A small costume doll needs a left arm that customers can pose and that keeps its pose while the doll shakes. Measured from the shoulder's outer face, which is 10 mm across, along the axis of rotation, the body offers a 5.84 mm bore 3.2 mm long, then a free space of 4 mm radius. The body closes round the arm in two halves. A loop of rubber cord, 1.2 mm thick when stretched, links this arm to the other one; it must be held on the axis, 7 to 8 mm inside the face, and pulls inward with 3 N. The arm must survive 50 N straight outward. The fingertips hang about 40 mm below the axis, and a felt sleeve hides the arm down to 27 mm below it. We need 50,000 a year from a tool that opens straight, front to back.

The pose is held by friction, so the root is a 9.6 mm disc that the rubber draws against the shoulder's face. Behind it a 5.6 mm spigot turns in the bore with 0.12 mm of play a side, and a 7.6 mm flange sits inside the body. A 50 N pull puts 2 MPa in the spigot, which HIPS carries easily.

The rubber lies in a flat open hook, 2.8 mm thick, with a 1.8 mm throat for the 1.2 mm cord. The hook lies in the tool's parting and has 8 degrees of draft, so no slide is needed. Its back is up to 2.7 mm deep because the cord pulls beside it: 3 N at about 2.2 mm gives under 4 MPa.

The upper arm is over 8 mm thick and would sink if solid. I core it from behind with a 4 mm wide channel that ends under the sleeve. The forearm and the hand, with four fingers and a thumb, stay solid.

The model, in CadQuery:

```python
"""Left arm."""

import math
import cadquery as cq

ARM = [(4.6, 5.2, 1.2, 1.1), (3.6, 5.3, 2.9, 2.7), (1.5, 5.5, 4, 3.9), (-2, 6, 4.2, 4.2), (-14, 9, 3.9, 3.9), (-22, 11, 3.8, 3.2), (-27, 12.2, 3.5, 2.3),
       (-30.5, 13, 3, 2), (-33, 13.7, 3.6, 1.8), (-35, 14, 3.8, 1.5), (-36, 14, 3.2, 0.7)]
ARM_BEND = [(-41, 2), (-39.5, -0.4), (-38, -2.1), (-36, -3.3), (-34, -3.5), (-31, -2.7), (-26, -1.1), (-20, -0.1), (-16, 0), (8, 0)]    # z, y of the middle
FINGERS = [(11.3, -39), (13.1, -39.6), (14.9, -39.2), (16.7, -38.2)]    # x, z of the tip
FINGER_R, KNUCKLE_Z = 1.0, -33.6
THUMB = [(-30.8, 12, 0.8), (-32.2, 10.9, 1.4), (-34, 9.6, 1.25), (-35.6, 8.8, 1.05), (-36.4, 8.5, 0.4)]    # z, x, radius
ROOT_R, ROOT_LENGTH, SPIGOT_R, SPIGOT_LENGTH = 4.8, 4, 2.8, 3.4
SPIGOT_FLANGE_R = 3.8
SPIGOT_FLANGE = 1.2
HOOK_X, HOOK_BAR, HOOK_THICK, HOOK_THROAT = -9.5, 2.4, 2.8, 1.8    # the bar that the elastic lies round
HOOK_BACK, HOOK_LIP, HOOK_DRAFT = 2.7, 1.8, 8                      # the deep back bears the elastic's 3 N at under 4 MPa
ARM_CORE, ARM_CORE_WIDTH, ARM_CORE_FLOOR = [(5.8, 1), (10.8, -21)], 4, 1.7    # x, z of its ends


def even(rows, count, span=None):
    """Rows at even steps on curves through the given ones that never overshoot. Steps are measured in the first span columns."""
    steps = [math.dist(a[:span], b[:span]) for a, b in zip(rows, rows[1:])]
    rates = [[(v - u) / h for u, v in zip(a, b)] for a, b, h in zip(rows, rows[1:], steps)]
    slopes = [rates[0], *([2 * p * q / (p + q) if p * q > 0 else 0 for p, q in zip(a, b)] for a, b in zip(rates, rates[1:])), rates[-1]]
    out = []
    for i in range(count):
        s, k = i * sum(steps) / (count - 1), 0
        while k < len(steps) - 1 and s > steps[k]:
            s, k = s - steps[k], k + 1
        t, h = s / steps[k], steps[k]
        out.append(tuple((1 + 2 * t) * (1 - t) ** 2 * a + t * (1 - t) ** 2 * h * p + t * t * (3 - 2 * t) * b + t * t * (t - 1) * h * q
                         for a, b, p, q in zip(rows[k], rows[k + 1], slopes[k], slopes[k + 1])))
    return out


FINE_BEND = even(sorted(ARM_BEND), 400, 1)


def row_at(table, z):
    """The row at height z."""
    k = min(max(sum(row[0] < z for row in table), 1), len(table) - 1)
    t = (z - table[k - 1][0]) / (table[k][0] - table[k - 1][0])
    return tuple(u + t * (v - u) for u, v in zip(table[k - 1], table[k]))


def polar(r, degrees):
    return r * math.cos(math.radians(degrees)), r * math.sin(math.radians(degrees))


def oval(a, b, n, degrees):
    """A point of an oval of fullness n (2 is an ellipse)."""
    c, s = polar(1, degrees)
    r = (abs(c) ** n + abs(s) ** n) ** (-1 / n)
    return a * r * c, b * r * s


def curve(points, closed=False):
    return cq.Edge.makeSpline([cq.Vector(*p) for p in points], periodic=closed, parameters=list(range(len(points) + closed)))


def rings(sections):
    """A smooth solid through closed rings of points."""
    return cq.Solid.makeLoft([cq.Wire.assembleEdges([curve(ring, True)]) for ring in sections])


def turned(profile):
    """Revolves the points (radius, z) about z."""
    return cq.Workplane("XZ").polyline(profile).close().revolve(360, (0, 0, 0), (0, 1, 0))


def rounded_face(corners):
    """A polygon through corners (x, y, radius)."""
    points = [c[:2] for c in corners]
    outline = cq.Sketch().polygon(points + points[:1])
    for x, y, r in corners:
        if r:
            outline = outline.reset().vertices(cq.selectors.NearestToPointSelector((x, y, 0))).fillet(r)
    return outline.reset()


def limb(rows, count):
    """A solid through rows (z, x, half width, half depth) that follows the arm's bend."""
    sections = []
    for z, x, a, b in even(rows, count):
        y = row_at(FINE_BEND, z)[1]
        sections.append([(x + u, y + v, z) for u, v in (oval(a, b, 2, t + 90) for t in range(0, 360, 30))])
    return rings(sections)


def arm_channel():
    """Outline of the channel that cores the upper arm from behind, under the sleeve."""
    (x0, z0), (x1, z1) = ARM_CORE
    return (
        cq.Workplane("ZX", origin=(0, -ARM_CORE_FLOOR, 0))
        .center((z0 + z1) / 2, (x0 + x1) / 2)
        .slot2D(math.dist(*ARM_CORE) + ARM_CORE_WIDTH, ARM_CORE_WIDTH, math.degrees(math.atan2(x0 - x1, z0 - z1)))
    )


arm = cq.Workplane(obj=limb(ARM, 40))
for x, tip in FINGERS:
    palm = x + (ARM[-1][1] - x) * 0.25
    arm = arm.union(limb([(KNUCKLE_Z + 0.8, palm, 0.6, 0.7), (KNUCKLE_Z - 1.4, x, FINGER_R, 1.3), (tip + 1, x, FINGER_R - 0.04, 1.25), (tip, x, 0.35, 0.45)], 12))
arm = arm.union(limb([(z, x, r, r) for z, x, r in THUMB], 12))

flange = -SPIGOT_LENGTH - SPIGOT_FLANGE
root = [(0, flange), (SPIGOT_FLANGE_R, flange + 0.1), (SPIGOT_FLANGE_R, -SPIGOT_LENGTH - 0.1), (SPIGOT_R, -SPIGOT_LENGTH), (SPIGOT_R, 0), (ROOT_R, 0), (ROOT_R, 1.6), (2.6, ROOT_LENGTH), (0, ROOT_LENGTH)]
arm = arm.union(turned(root).rotate((0, 0, 0), (0, 1, 0), 90))

far, near, throat = HOOK_X - HOOK_BAR / 2, HOOK_X + HOOK_BAR / 2, HOOK_THROAT / 2
back, lip = throat + HOOK_BACK, -throat - HOOK_LIP
hook = rounded_face([(flange + 0.8, back, 0), (far, back, 3), (far, lip, 1.5), (near + HOOK_LIP, lip, 0.6), (near + HOOK_LIP, -throat, 0.6), (near, -throat, 0.8), (near, throat, 0.8), (flange + 0.8, throat, 0)])
arm = arm.union(cq.Workplane("XZ").placeSketch(hook).extrude(HOOK_THICK / 2, both=True, taper=HOOK_DRAFT))
arm = arm.cut(arm_channel().extrude(8, taper=-2))

result = arm
```
